The encoder and the wiring of a servo motor sit in a chamber at its rear end. This part closes the chamber and comes off for service.

Depths run rearward from the joint face; x and y start at the shaft axis.
- The chamber's rim follows the casing, 101.5 mm across, and is about 4 mm wide at the sides.
- A rubber gasket, 1.2 mm wide and 1.9 mm high, runs round the chamber, centred 1 mm outside the edge of its mouth. It needs 10 to 30% squeeze.
- M3 screws with heads 5.5 mm across and 3 mm high go into the rim at x ±41, y 28 and x ±42, y −27 mm.
- Four long tie screws hold the casing together at x ±28, y ±41 mm. Their holes, 7.5 mm across, open at the joint face outside the gasket, and their heads end 2 mm below that face.
- The encoder, 36 mm in diameter on the axis, stands out to 7.3 mm. It moves slightly with the shaft and must stay clear.
- The motor may end at most 31 mm behind the joint.
- Splashing water; the casing may pass 100 °C.
- 20,000 pieces a year.

Only the encoder needs depth, so I keep the rim 6 mm thick at the screws and raise a hood of 5 mm from 33 mm below the shaft axis to the top edge. Inside, the hood is 8.5 mm deep and clears the encoder by 1.2 mm. The wall is 2.5 mm on the flats and about 1.4 mm on the hood's slopes, which die casting in A380 can fill. The whole cover ends 11 mm behind the joint.

The gasket lies in a groove 2 mm wide and 1.5 mm deep. When the joint closes metal to metal, the rubber goes from 1.9 to 1.5 mm, a squeeze of 21% that doesn't depend on how hard the screws are tightened. The groove is cast, and milling the joint face brings it to depth. Straight walls would drag in the die, so they have a draft of 5° a side, from 2 mm wide at the joint face to 1.7 mm at the floor; the squeezed rubber, about 1.5 mm wide, still fits.

The screw heads sink 3 mm into counterbores and end flush with the rim. The upper and lower pairs of screws have different spacings, so the cover can't go on upside down after service.

CAD program (build123d, mm):

```python
"""Rear cover."""

from math import cos, radians, tan
from build123d import *

FRAME = 100
MOUNT_CIRCLE = 115
HALF = FRAME / 2
MOUNT_XY = MOUNT_CIRCLE / 2 * cos(radians(45))
SHIELD_Z = 117
COVER_Z = 149
SHIELD_L = COVER_Z - SHIELD_Z
BULGE_R, SIDE_LEAN, LOBE, HOLLOW_R, TOP_FLAT = 51, 11.5, 31.5, 7, 27
LABEL_X, RAMP_L, PAD_Y = 49.4, 17, 49.5
COVER_T, HOOD_H, COVER_WALL = 6, 5, 2.5  # the hood over the encoder
DRAFT = 1
STOCK = 0.5
SHIELD_WALL, PAD_WALL = 4.2, 7.5
GROOVE_W = 2
GROOVE_DEPTH = 1.5
GROOVE_LAND = 1.1
GROOVE_DRAFT = 5  # a side, so that the cast groove leaves the die
TIE_X = 28
TIE_Y = 41
COVER_SEAT = 3
TIES = [(i * TIE_X, j * TIE_Y) for i, j in ((1, 1), (-1, 1), (-1, -1), (1, -1))]
COVER_SCREWS = [(way * x, y) for x, y in ((TIE_Y, TIE_X), (42, -27)) for way in (1, -1)]  # the cover fits one way only
CUT = Mode.SUBTRACT


def shape(points):
    """A face through the points, with the corners that have a radius rounded."""
    with BuildSketch() as face:
        Polygon(*[p[:2] for p in points], align=None)
        for p in points:
            if len(p) > 2:
                fillet(face.vertices().sort_by_distance((*p[:2], 0))[0], p[2])
    return face.sketch


def turned(section, mode=Mode.ADD):
    revolve(Plane.XZ * shape([(d / 2, *rest) for d, *rest in section]), Axis.Z, mode=mode)


def tube(bore, outside, z0, z1, mode=Mode.ADD):
    turned([(bore, z0), (outside, z0), (outside, z1), (bore, z1)], mode)


def holes(plane, places, d, depth, taper=0):
    """Holes into the face whose outward normal the plane has."""
    with BuildSketch(plane) as circles:
        with Locations(*places):
            Circle(d / 2)
    extrude(circles.sketch, -depth, taper=taper, mode=CUT)


def back(z):
    return Plane.XY.offset(z)


def outline(pad=None):
    """The casing: flat top, bulged sides, corners hollowed for the mounting screws. pad, 0 to 1, raises the label flats."""
    apex, lean, wall = BULGE_R / cos(radians(SIDE_LEAN)), tan(radians(SIDE_LEAN)), MOUNT_XY - HOLLOW_R
    side = apex - LOBE * lean
    low = side + (pad or 0) * (LABEL_X - side)
    right = [((apex - HALF) / lean, -HALF), (LOBE, -side), (wall, 2 - side), (wall, -wall, HOLLOW_R), (low - 2, -wall), (low, -LOBE),
             *([] if pad is None else [(LABEL_X, -12.5)]),
             (apex, 0, BULGE_R), (side, LOBE), (side - 2, wall), (wall, wall, HOLLOW_R), (wall, side - 0.5), (TOP_FLAT, HALF)]
    return right + [(-x, *rest) for x, *rest in reversed(right)]


def inset(face, amount):
    return offset(face, -amount, kind=Kind.INTERSECTION, mode=Mode.PRIVATE)


def chamber():
    """The mouth of the encoder chamber: an even wall, with a boss at each screw."""
    with BuildSketch() as mouth:
        add(inset(shape(outline(1)), SHIELD_WALL))
        split(bisect_by=Plane.XZ.offset(PAD_WALL - PAD_Y))
        for places, d in ((TIES, 11.5), (COVER_SCREWS, 10)):
            with Locations(*places):
                Circle(d / 2, mode=CUT)
        fillet([v for v in mouth.vertices() if min(abs(v.X), abs(v.Y)) > 20], 1.5)
    return mouth.sketch


def seal_path(width):
    """A band round the chamber that passes inside all the screws."""
    with BuildSketch() as band:
        add(inset(chamber(), -(GROOVE_W + width) / 2))
        add(inset(chamber(), -(GROOVE_W - width) / 2), mode=CUT)
    return band.sketch


def cover_rim():
    return inset(shape(outline(1)), (SHIELD_L - RAMP_L) * tan(radians(DRAFT)))


def cover_hood(z):
    with BuildPart() as hood:
        with BuildSketch(back(z)):
            with Locations((0, 15)):
                RectangleRounded(75, 96, 10)
        extrude(amount=HOOD_H, taper=35)
        tube(0, 2 * FRAME, -STOCK, z)
        fillet(hood.edges().filter_by(Plane.XY).filter_by_position(Axis.Z, z - 0.1, FRAME), 1.2)
    return hood.part


def cover_room():
    with BuildPart() as room:
        add(cover_hood(COVER_T - COVER_WALL))
        extrude(back(-STOCK) * inset(chamber(), GROOVE_LAND), COVER_T + HOOD_H, taper=1.5, mode=Mode.INTERSECT)
        with BuildSketch(back(-STOCK)):
            with Locations(*TIES[:2]):
                Circle(2.4)
        extrude(amount=COVER_T + 1, taper=4)
        cast_w = GROOVE_W + 2 * STOCK * tan(radians(GROOVE_DRAFT))  # milling the joint face leaves GROOVE_W
        extrude(back(-STOCK) * seal_path(cast_w), GROOVE_DEPTH + STOCK, taper=GROOVE_DRAFT)
    return room.part


def cover_casting():
    with BuildPart() as cover:
        add(cover_hood(COVER_T))
        extrude(back(-STOCK) * cover_rim(), COVER_T + HOOD_H + 1, taper=1.5, mode=Mode.INTERSECT)
        add(cover_room(), mode=CUT)
    return cover.part


with BuildPart() as cover:
    add(cover_casting())
    split(bisect_by=Plane.XY)
    holes(back(COVER_T), COVER_SCREWS, 3.4, COVER_T)
    holes(back(COVER_T), COVER_SCREWS, 6, COVER_T - COVER_SEAT)

result = cover.part
```
